Your part is the last link of a robot arm before the tool. It swings on the bend axis (y) between two cheeks and houses the tool's drive. Origin: bend axis, forearm centre; the tool is toward −z.

- Bend reducer: output face at y +33, 62 mm across, eight M4 threads on a 46 mm circle, 4 mm dowel. Its boss, 54 mm radius, ends at y +37. Otherwise the cheeks are at ±53.
- Opposite side: ball bearing 40 × 62 × 12 mm, y −44 to −32, on a hollow pivot that brings the leads.
- Tool reducer: flange face at z −84, 84 mm across, 64 mm body going in, twelve M3 screws on a 74 mm circle. Its motor, 40 mm square, reaches z +87.
- The forearm begins 120 mm from the bend axis, and the body swings past it.

Peak torques are 74 N m about y and 117 N m across it. Paint mist. 400 a year.

The body is a housing first: it has to wrap a motor and reducer in line, and still fit between the cheeks. One hollow sand casting in A356 does that, with 5 mm walls.

It is a round barrel of 50 mm radius, from z −92 to +112. The top edge is rounded 24 mm, so its corner swings at 113 mm and clears the forearm by nearly 7 mm.

Between the cheeks the barrel is flattened to y −44 and +35.5. The flats end 57 mm from the bend axis, 3 mm outside the reducer's boss, and below that the full round returns for the tool reducer.

On the reducer's side a shallow pilot centres the output, and the M4 screws go in from inside through a 7 mm web. The other wall is cast 15 mm thick: it holds the bearing in a bore 0.02 mm under size, with a 3 mm shoulder behind it and an opening for the leads. In the round barrel alone this bore would break out on both sides: at x ±31 the metal thins to an edge at y −39.2, and 4.8 of the bearing's 12 mm would stand bare. So the wall has a round boss of 38 mm radius about the bend axis, out to y −44; less its draft, that puts at least 6.6 mm of metal all round the bearing and stays 9 mm off the cheek.

The tool reducer's flange sits 8 mm deep in the lower end.

The part in CadQuery (millimetres):

```python
"""Wrist body."""

import cadquery as cq

DRAFT = 1.5  # degrees on sand castings
STOCK = 3  # on cast faces that are machined
LEAD = 0.5  # lead-in chamfer of seats and spigots
GRIP = 0.02  # off the bore that the bearing is pressed into, and off the hole for a dowel
PITCH = {3: 0.5, 4: 0.7, 5: 0.8, 6: 1, 8: 1.25, 10: 1.5, 12: 1.75, 16: 1.5}  # M16 is the fine thread of cable glands
TAP_DRILL = {3: 2.5, 4: 3.3, 5: 4.2, 6: 5, 8: 6.8, 10: 8.5, 12: 10.2, 16: 14.5}
CLEAR = {3: 3.4, 4: 4.5, 5: 5.5, 6: 6.6, 8: 9, 10: 11, 12: 13, 16: 18}
WRIST_DOWEL = (4, 10)
ZERO_D = 4  # a gauge pin of this size passes from link to link when an axis stands at its zero
J5_WAVE = {"out_d": 62, "out_pcd": 46, "out_n": 8, "dowel_turn": 22.5}
J6_WAVE = {"flange_d": 84, "pcd": 74, "screw": 3, "body_d": 64, "depth": 28.5}
WAVE_SCREWS = 12
BEND_Y = 33
J5_ZERO_Z = 48
WRIST_R, WRIST_TOP, WRIST_END, WRIST_WALL = 50, 112, -92, 5
WRIST_NEAR, WRIST_FAR, WAIST_Z, WRIST_WEB = -44, 35.5, -57, 7
J6_Z = -84  # seat of the J6 unit
J6_ZERO_R = 46  # for a gauge that sits on the tool flange and its dowel
WRIST_BEARING = (40, 62, 12)  # 6908
BEARING_BOSS_R = 38  # at its root; the bearing is wider than the flat it sits in


def wrist_shape(wall):
    """A round body with a domed end, flattened where it lies between the cheeks; with wall, the room for the J6 motor."""
    low = WAIST_Z + 2 if wall else WRIST_END
    near, far = WRIST_NEAR + wall * 3, WRIST_FAR - wall * 2.4
    shape = (
        cq.Workplane("XZ")
        .polyline([(0, low), (WRIST_R - wall, low), (WRIST_R - wall, WRIST_TOP - wall - 5), (0, WRIST_TOP - wall)])
        .close()
        .revolve(360, (0, 0), (0, 1))
        .edges("%CIRCLE")
        .edges(">Z")
        .fillet(24 - wall)
    )
    for y in (near, far):
        flat = (
            cq.Workplane("YZ")
            .polyline([(y, WAIST_Z), (2 * y, WAIST_Z - 3), (2 * y, 130), (y, 130)])
            .close()
            .extrude(60, both=True)
        )
        shape = shape.cut(flat)
    return shape


def seat(plane, origin, d, depth):
    """A round recess with a lead-in, sunk along the normal of the plane."""
    mouth = cq.Workplane(plane, origin=origin).circle(d / 2 + LEAD).extrude(LEAD, taper=45)
    return cq.Workplane(plane, origin=origin).circle(d / 2).extrude(depth).union(mouth)


# round the bearing; its root lies within the wall
boss = cq.Workplane("XZ", origin=(0, -30, 0)).circle(BEARING_BOSS_R).extrude(-30 - WRIST_NEAR, taper=DRAFT)
body = wrist_shape(0).union(boss).cut(wrist_shape(WRIST_WALL))

# J6 unit flange
body = body.cut(
    cq.Workplane("XY", origin=(0, 0, WRIST_END)).circle((J6_WAVE["flange_d"] + 1) / 2).extrude(J6_Z - WRIST_END)
)

# J6 unit pilot
body = body.cut(seat("XY", (0, 0, J6_Z), J6_WAVE["body_d"], J6_WAVE["depth"] + 3))

# J6 unit screws; a blind thread is drilled three pitches deeper
screw = J6_WAVE["screw"]
screws = cq.Workplane("XY", origin=(0, 0, J6_Z)).polarArray(J6_WAVE["pcd"] / 2, 0, 360, WAVE_SCREWS)
body = body.cut(screws.circle(TAP_DRILL[screw] / 2).extrude(9 + 3 * PITCH[screw]))
body = body.cut(screws.circle(screw / 2).extrude(9))

# J5 output pilot
body = body.cut(seat("XZ", (0, WRIST_FAR, 0), J5_WAVE["out_d"], WRIST_FAR - BEND_Y))

# J5 output screws
body = body.cut(
    cq.Workplane("XZ", origin=(0, BEND_Y, 0))
    .polarArray(J5_WAVE["out_pcd"] / 2, 0, 360, J5_WAVE["out_n"])
    .circle(CLEAR[4] / 2)
    .extrude(11)
)

# wrist bearing
body = body.cut(seat("ZX", (0, WRIST_NEAR, 0), WRIST_BEARING[1] - GRIP, WRIST_BEARING[2]))

# bearing shoulder
body = body.cut(cq.Workplane("ZX", origin=(0, WRIST_NEAR + WRIST_BEARING[2], 0)).circle(56 / 2).extrude(4))

# seat of the output screws
body = body.cut(cq.Workplane("XZ", origin=(0, BEND_Y - WRIST_WEB, 0)).circle(55 / 2).extrude(STOCK))

# J5 dowel
body = body.cut(
    cq.Workplane("XZ", origin=(0, BEND_Y, 0))
    .polarArray(J5_WAVE["out_pcd"] / 2, J5_WAVE["dowel_turn"], 360, 1)
    .circle((WRIST_DOWEL[0] - GRIP) / 2)
    .extrude(11)
)

# J5 zero
body = body.cut(cq.Workplane("ZX", origin=(0, WRIST_NEAR, J5_ZERO_Z)).circle(ZERO_D / 2).extrude(8))

# J6 zero
body = body.cut(cq.Workplane("XY", origin=(J6_ZERO_R, 0, WRIST_END)).circle(ZERO_D / 2).extrude(8))

result = body
```
